- Hangs an upright air cylinder from four spacers, and carries a drip tray.
- Datum: cylinder axis and the plate's underside.
- Cylinder, ISO 15552 size 63: 45 mm spigot rising 26 mm; four M8 threads, 16 mm deep, on a 56.5 mm square.
- Spacers on top, on a 90 mm square: 16 mm shoulder, 11.95 mm pilot 4.5 mm long, M8 thread. They must hold the cylinder on the pump's axis.
- Tray: flat underside, lies on the plate, with a recess 45.5 mm wide and 10.5 mm deep for the spigot's end; two M4 screws from below at x = 44, y = ±12. Its drain fitting, 22 mm across corners, hangs down at x = −50.
- Side parts, each held by two M5 screws: switch rail on the face x = 60 (y = ±9, 8 up); front guard on y = −60 (x = ±20, 8 up); rear guard on y = 60 (x = ±12, 11 up).
- Load: 1,870 N downwards from the cylinder.
- Damp. 200 a year.

Three side parts fix the faces at 60 mm from the axis, so the plate is a 120 mm square. It needs accurate seats from above and threads in three edges, which makes it a milled part. I use 6061-T6, which cuts quickly, and anodise it against the damp.

It is 16 mm thick. The cylinder's screw heads must lie under the tray, so they sit in counterbores 9 mm deep. The 7 mm left beneath lets an M8 × 20 screw reach 13 mm into the cylinder. The edges also have room for M5 threads. All six have 10 mm of thread in a hole 13.2 mm deep, and their screws reach in 9 mm at most. With 12 mm of thread the holes would be 15.2 mm deep, and the last 1.3 mm of the switch rail's two would cut into the tray's screw holes. At 13.2 mm a wall of about 0.6 mm is left there, measured from the drill's point.

Each spacer takes 468 N, 23.7 mm outside a cylinder screw. At the weakest corner, beside the drain's notch, that is about 5 N/mm².

The notch is 24 mm wide and open to the side, so the drain fitting passes with its tray. Spigot bore and the 12 mm spacer seats are cut in one set-up, which keeps the cylinder on the pump's axis.

The part in CadQuery (millimetres):

```python
"""Cylinder plate. The cylinder's flange (ISO 15552, size 63); its screws are sunk under the drip tray, whose drain passes the notch."""

import cadquery as cq

CORNERS = [(-1, -1), (1, -1), (-1, 1), (1, 1)]  # front left, front right, rear left, rear right
PITCH = {3: 0.5, 4: 0.7, 5: 0.8, 6: 1, 8: 1.25, 10: 1.5, 16: 1.5}
CLEAR = {3: 3.4, 4: 4.5, 5: 5.5, 6: 6.6, 8: 9, 10: 11}
TAP_DRILL = {3: 2.5, 4: 3.3, 5: 4.2, 6: 5, 8: 6.8, 10: 8.5, 16: 14.5}
TAP_ROOM = 4  # pitches of drilled hole under a blind thread
EDGE = 0.3  # chamfer on machined edges
LOAD_PLATE_T = 10
CYL_SQUARE = 56.5
CYL_SPIGOT = 45
SPACER_L = 130
SPACER_SQUARE = 90
SPACER_SEAT = 12
SPACER_SEAT_DEPTH = 5
MOUNT_W, MOUNT_T, MOUNT_R, MOUNT_NOTCH = 120, 16, 4, 24
COUNTERBORE, COUNTERBORE_DEPTH = 15, 9  # for ISO 4762 M8
TRAY_THREAD = 4
TRAY_FIXINGS = [(44, side * 12) for side in (-1, 1)]
TRAY_DRAIN = -50
GUARD_SCREWS = [(side * 20, -MOUNT_W / 2, MOUNT_T / 2) for side in (-1, 1)]
BACK_Z = MOUNT_T + SPACER_L / 2
BACK_SCREWS = [(i * 12, MOUNT_W / 2, BACK_Z + j * (SPACER_L + LOAD_PLATE_T) / 2) for i, j in CORNERS]  # the first two are in this plate, the others in the plate on top of the spacers
RAIL_SCREW_PITCH = 18
RAIL_THREAD = 5
RAIL_TAP = 10  # at 12, the switch rail's holes would cut into the tray's screw holes
RAIL_SCREWS = [(MOUNT_W / 2, side * RAIL_SCREW_PITCH / 2, MOUNT_T / 2) for side in (-1, 1)]


def tapped_hole(d, depth, at, way):
    """A blind thread, with room for the tap under it."""
    plane = cq.Plane(origin=at, normal=way)
    thread = cq.Workplane(plane).circle(d / 2).extrude(depth)
    drill = cq.Workplane(plane).circle(TAP_DRILL[d] / 2).extrude(depth + TAP_ROOM * PITCH[d])
    return thread.union(drill)


plate = (
    cq.Workplane("XY")
    .box(MOUNT_W, MOUNT_W, MOUNT_T, centered=(True, True, False))
    .edges("|Z")
    .fillet(MOUNT_R)
)

notch = (
    cq.Workplane("XY")
    .center(-MOUNT_W / 2, 0)
    .slot2D(2 * (TRAY_DRAIN + MOUNT_W / 2) + MOUNT_NOTCH, MOUNT_NOTCH)
    .extrude(MOUNT_T)
)
mouth = cq.selectors.BoxSelector(
    (-MOUNT_W / 2 - 1, -MOUNT_NOTCH / 2 - 1, 0),
    (-MOUNT_W / 2 + 1, MOUNT_NOTCH / 2 + 1, MOUNT_T),
)
plate = plate.cut(notch).edges(mouth).fillet(3)

plate = (
    plate.faces(">Z")
    .workplane(origin=(0, 0, MOUNT_T))
    .hole(CYL_SPIGOT)
    .faces("|Z")
    .edges()
    .chamfer(EDGE)
)

for square, d, depth in ((CYL_SQUARE, COUNTERBORE, COUNTERBORE_DEPTH), (SPACER_SQUARE, SPACER_SEAT, SPACER_SEAT_DEPTH)):
    plate = (
        plate.faces(">Z")
        .workplane(origin=(0, 0, MOUNT_T))
        .rarray(square, square, 2, 2)
        .cboreHole(CLEAR[8], d, depth)
    )

plate = (
    plate.faces(">Z")
    .workplane(origin=(0, 0, MOUNT_T))
    .pushPoints(TRAY_FIXINGS)
    .hole(CLEAR[TRAY_THREAD])
)

for places, way in ((RAIL_SCREWS, (-1, 0, 0)), (GUARD_SCREWS, (0, 1, 0)), (BACK_SCREWS[:2], (0, -1, 0))):
    for at in places:
        plate = plate.cut(tapped_hole(RAIL_THREAD, RAIL_TAP, at, way))

result = plate
```
